A cable harness runs up the side of a robot's upper arm, where hot splash and knocks can reach it. Cover the stretch between its two clamps.

Datum is the centre of a milled pad on the arm, x across and z along the harness. A flat 2 mm plate, 152 x 270, already lies on the pad. Your part shares its four M6 x 16 screws, at x = ±62 and z = ±120. The harness is 28 mm thick and runs along x = 0 with its axis 29 mm above the pad. The clamps' own covers begin at z = ±162. The harness shifts a little as the arm moves and mustn't rub. Quantity: 1,500 a year.

A hat section does this with four bends: a top, two sides and two feet. It is laser-cut from 2 mm DC01, bent and powder-coated.

The hat stands 56 mm high on the plate. That leaves 13 mm between the harness and the top, the same as below it, and 32 mm on each side, so it can shift without rubbing. The ends stay open for the harness to pass.

The feet are 26 mm wide and bring the whole width to 152 mm, flush with the plate beneath. Their 6.6 mm holes sit clear of the bends, so the screw heads lie flat. The guard is 318 mm long, which leaves a gap of 3 mm to each clamp cover, so that they don't touch. At the plate's own length of 270 mm it would stop 27 mm short of each, and hot splash and knocks could still reach the harness there. The guard therefore runs 24 mm past the plate at each end, with its feet 2 mm above the pad.

The part in build123d (millimetres):

```python
"""Harness guard. The origin is the middle of the top's outer face, 58 above the pad; x runs across, y along the harness, and z down toward the pad."""

from math import acos, atan2, cos, hypot, pi, sin, tan
from typing import NamedTuple
from build123d import *

PALLET_HIGH = 141
J2_FORWARD, J2_HIGH = 312, 670
J2_POSE = -39
TURRET = Pos(0, 0, PALLET_HIGH)
ARM = TURRET * Pos(J2_FORWARD, 0, J2_HIGH) * Rot(0, J2_POSE, 0)
STOCK = 3
LEAD_IN = 0.6
GROOVE_WIDE = 4
GROOVE_DEEP = 2.4
PITCH = {3: 0.5, 4: 0.7, 5: 0.8, 6: 1, 8: 1.25, 10: 1.5, 12: 1.75, 16: 2, 23: 1, 24: 2, 40: 1.5}
CLEARANCE = {3: 3.4, 4: 4.5, 5: 5.5, 6: 6.6, 8: 9, 10: 11, 12: 13.5, 16: 17.5}
CAP_HEAD = {3: (5.5, 2.5), 4: (7, 3), 5: (8.5, 4), 6: (10, 5), 8: (13, 6), 10: (16, 8), 12: (18, 10), 16: (24, 14)}
X, Y, Z = Vector(1, 0, 0), Vector(0, 1, 0), Vector(0, 0, 1)
CUT = Mode.SUBTRACT


def facing(way, at=(0, 0, 0), turn=0):
    """A work plane at a point, looking along way."""
    across = Y if abs(way.X) > 0.99 else (X - way * way.X).normalized()
    return Plane(at, across.rotate(Axis((0, 0, 0), way), turn), way)


class Seat(NamedTuple):
    """Round cuts whose floors look along way. keep: a spigot that is left standing; lead: the chamfer of a fit."""

    way: Vector
    floors: list
    d: float
    deep: float
    keep: float = 0
    fit: bool = False
    lead: tuple = (LEAD_IN, LEAD_IN)


class Pad(NamedTuple):
    """A milled face that looks along way."""

    way: Vector
    middle: tuple
    long: float
    wide: float
    deep: float = STOCK + 1


class BackFace(NamedTuple):
    """A cut from the side with a grooving tool: the far side of a flange, or a groove round a spigot."""

    way: Vector
    middle: tuple
    d: float
    keep: float
    deep: float = 10


class RingGroove(NamedTuple):
    """A groove in a bore, for a retaining ring or a keyway's run-out, from its deeper flank along way."""

    way: Vector
    middle: tuple
    bore: float
    d: float
    deep: float


class CordGroove(NamedTuple):
    """An O-ring's groove in a face: two half circles of mean diameter d, long apart."""

    way: Vector
    middle: tuple
    long: float
    d: float

    def track(self, more=0):
        return belt([(side * self.long / 2, 0, (self.d + more) / 2) for side in (-1, 1)])


class Holes(NamedTuple):
    """Holes whose mouths look along way. With a thread depth, d is the thread's size."""

    way: Vector
    mouths: list
    d: float
    deep: float
    thread: float = 0
    reamed: bool = False

    def within(self, plane):
        """The same holes for a piece that is built on that plane."""
        way = plane.to_local_coords(plane.origin + self.way)
        return self._replace(way=way, mouths=[plane.to_local_coords(Vector(p)) for p in self.mouths])


def tapped(way, mouths, size, thread):
    return Holes(way, mouths, size, thread + 3 * PITCH[size], thread)


class Bolts(NamedTuple):
    """ISO 4762 screws of class 12.9, fitted with thread locker, at points of a joint face; their heads lie grip further along way."""

    link: Location
    way: Vector
    points: list
    size: int
    length: int
    grip: float

    def heads(self):
        return [Vector(p) + self.way * self.grip for p in self.points]

    def tapped(self, through=0):
        if through:
            return Holes(self.way, self.points, self.size, through, through)
        return tapped(self.way, self.points, self.size, self.length - self.grip + 2 * PITCH[self.size])

    def clear(self):
        return Holes(-self.way, self.points, CLEARANCE[self.size], self.grip)

    def from_heads(self):
        return Holes(self.way, self.heads(), CLEARANCE[self.size], self.grip)

    def sunk(self, deep):
        return Seat(self.way, self.heads(), CAP_HEAD[self.size][0] + 2, deep)

    def places(self):
        return [self.link * facing(self.way, p).location for p in self.heads()]


class Panel(NamedTuple):
    """A flat of a sheet piece, anticlockwise. A flange is (edge number, angle, panel), and lies on that edge's middle."""

    corners: list
    flanges: list = ()
    windows: list = ()


class Sheet(NamedTuple):
    """Sheet on a plane of its link, bent at an inside radius of its thickness."""

    plane: Plane
    thick: float
    panel: Panel
    holes: list = ()


def oblong(x0, x1, y0, y1, r=0):
    return [(x0, y0, r), (x1, y0, r), (x1, y1, r), (x0, y1, r)]


def leg(wide, long, flanges=(), r=0):
    return Panel([(-wide / 2, 0), (wide / 2, 0), (wide / 2, long, r), (-wide / 2, long, r)], flanges)


def hinge_line(panel, edge):
    """Where a flange leaves its panel: x along the edge, y outward."""
    a, b = (Vector(panel.corners[k % len(panel.corners)][:2]) for k in (edge, edge + 1))
    return Plane((a + b) / 2, a - b, Z).location


def bend_axis(thick, angle):
    return Axis((0, 0, 2 * thick if angle > 0 else -thick), X)


def bent(thick, angle):
    centre = bend_axis(thick, angle).position
    return Pos(centre) * Rot(angle, 0, 0) * Pos(-centre)


def outline(corners):
    """A sketch through corners (x, y), or (x, y, radius) where they are rounded; a negative radius bevels."""
    points, turns = [Vector(c[:2]) for c in corners], []
    for k, (corner, p) in enumerate(zip(corners, points)):
        if len(corner) < 3 or not corner[2]:
            turns.append([p])
            continue
        back, on = (points[k - 1] - p).normalized(), (points[(k + 1) % len(points)] - p).normalized()
        half, r = acos(back.dot(on)) / 2, abs(corner[2])
        arc = [p + back * r / tan(half), p + (back + on).normalized() * (r / sin(half) - r), p + on * r / tan(half)]
        turns += [arc] if corner[2] > 0 else [arc[:1], arc[2:]]
    return joined_up(turns)


def belt(circles):
    """A sketch drawn tight round circles (x, y, r), anticlockwise; it passes inside those of negative r."""
    normals, turns = [], []
    for (x0, y0, r0), (x1, y1, r1) in zip(circles, circles[1:] + circles[:1]):
        normals.append(atan2(y1 - y0, x1 - x0) - acos((r0 - r1) / hypot(x1 - x0, y1 - y0)))
    for k, (x, y, r) in enumerate(circles):
        wrap = (normals[k] - normals[k - 1]) % (2 * pi if r >= 0 else -2 * pi)
        angles = [normals[k - 1] + wrap * part for part in ((0, 0.5, 1) if r else (0,))]
        turns.append([Vector(x + r * cos(a), y + r * sin(a)) for a in angles])
    return joined_up(turns)


def joined_up(turns):
    """Sharp corners and three-point arcs, joined by straight lines."""
    edges = []
    for turn, following in zip(turns, turns[1:] + turns[:1]):
        if len(turn) == 3:
            edges.append(Edge.make_three_point_arc(*turn))
        if (following[0] - turn[-1]).length > 1e-6:
            edges.append(Edge.make_line(turn[-1], following[0]))
    face = Face(Wire(edges))
    return face if face.normal_at().Z > 0 else -face


def spun(profile, plane=Plane.XY, mode=Mode.ADD):
    """Revolves a profile of (r, z) about a plane's normal."""
    revolve(plane.location * Plane.XZ.location * outline(profile), Axis(plane.origin, plane.z_dir), mode=mode)


def prism(sketch, z0, z1, plane=Plane.XY, mode=Mode.ADD):
    extrude(plane.offset(z0).location * sketch, z1 - z0, dir=plane.z_dir, mode=mode)


def cut_profile(cut):
    """The section (r, z) that a round cut takes away."""
    r = cut.d / 2
    if isinstance(cut, BackFace):
        return oblong(cut.keep / 2, r, -cut.deep, 0)
    if isinstance(cut, RingGroove):
        return oblong(0, r, 0, cut.deep)
    if isinstance(cut, Holes):
        if 0 < cut.thread < cut.deep:
            core = r - PITCH[cut.d] / 2
            return [(0, 0), (r, 0), (r, -cut.thread), (core, -cut.thread), (core, -cut.deep), (0, -cut.deep)]
        return oblong(0, r, -cut.deep, 0)
    if cut.fit and cut.keep:
        inner = cut.keep / 2
        return [(inner, 0), (r, 0), (r, cut.deep), (inner - LEAD_IN, cut.deep), (inner, cut.deep - LEAD_IN)]
    if cut.fit:
        across, long = cut.lead
        return [(0, 0), (r, 0), (r, cut.deep - long), (r + across, cut.deep), (0, cut.deep)]
    return oblong(cut.keep / 2, r, 0, cut.deep)


def cutters(cut):
    with BuildPart() as tool:
        if isinstance(cut, Pad):
            prism(outline(oblong(-cut.long / 2, cut.long / 2, -cut.wide / 2, cut.wide / 2, 10)), 0, cut.deep)
        elif isinstance(cut, CordGroove):
            prism(cut.track(GROOVE_WIDE) - cut.track(-GROOVE_WIDE), -GROOVE_DEEP, 0)
        else:
            spun(cut_profile(cut))
    points = cut[1] if isinstance(cut, (Seat, Holes)) else [cut.middle]
    return [facing(cut.way, p).location * tool.part for p in points]


def machine(cuts):
    """Takes seats, pads and holes out of the part that is being built."""
    for drilled in (False, True):
        tools = [tool for cut in cuts if isinstance(cut, Holes) == drilled for tool in cutters(cut)]
        if tools:
            add(tools, mode=CUT)


def flanged(panel, thick, place):
    prism(outline(panel.corners), 0, thick, Plane(place))
    for window in panel.windows:
        prism(outline(window), 0, thick, Plane(place), CUT)
    for edge, angle, flange in panel.flanges:
        root, axis = place * hinge_line(panel, edge), bend_axis(thick, angle)
        section = Plane.XZ.location * outline(oblong(flange.corners[0][0], flange.corners[1][0], 0, thick))
        revolve(root * section, (axis if angle > 0 else -axis).located(root), abs(angle))
        flanged(flange, thick, root * bent(thick, angle))


COVER_THICK = 2
ARM_OUTER = 302
SHANK_MIDDLE, ARM_PAD = 106, ARM_OUTER + 4
ARM_COVER_BOLTS = Bolts(ARM, Y, [(SHANK_MIDDLE + x, ARM_PAD, z) for x in (-62, 62) for z in (395, 635)], 6, 16, 4)


def under_heads(bolts, thick=COVER_THICK):
    return Holes(bolts.way, bolts.heads(), CLEARANCE[bolts.size], thick)


ARM_COVER = Sheet(facing(Y, (SHANK_MIDDLE, ARM_PAD, 515)), COVER_THICK, Panel(oblong(-76, 76, -135, 135, 8)), [ARM_COVER_BOLTS.clear()])
GUARD_HIGH = 56
GUARD_LONG = 318  # it ends 3 short of each clamp's cover
GUARD_SIDE = leg(GUARD_LONG - 1, GUARD_HIGH - 4 * COVER_THICK, [(2, -90, leg(GUARD_LONG - 1, 26, r=8))])
HARNESS_GUARD = Sheet(
    facing(-Y, ARM_COVER.plane.offset(COVER_THICK + GUARD_HIGH).origin),
    COVER_THICK,
    Panel(oblong(-44, 44, -GUARD_LONG / 2, GUARD_LONG / 2), [(1, 90, GUARD_SIDE), (3, 90, GUARD_SIDE)]),
    [under_heads(ARM_COVER_BOLTS)],
)
sheet = HARNESS_GUARD

with BuildPart() as piece:
    flanged(sheet.panel, sheet.thick, Location())
    machine([holes.within(sheet.plane) for holes in sheet.holes])

result = piece.part
```
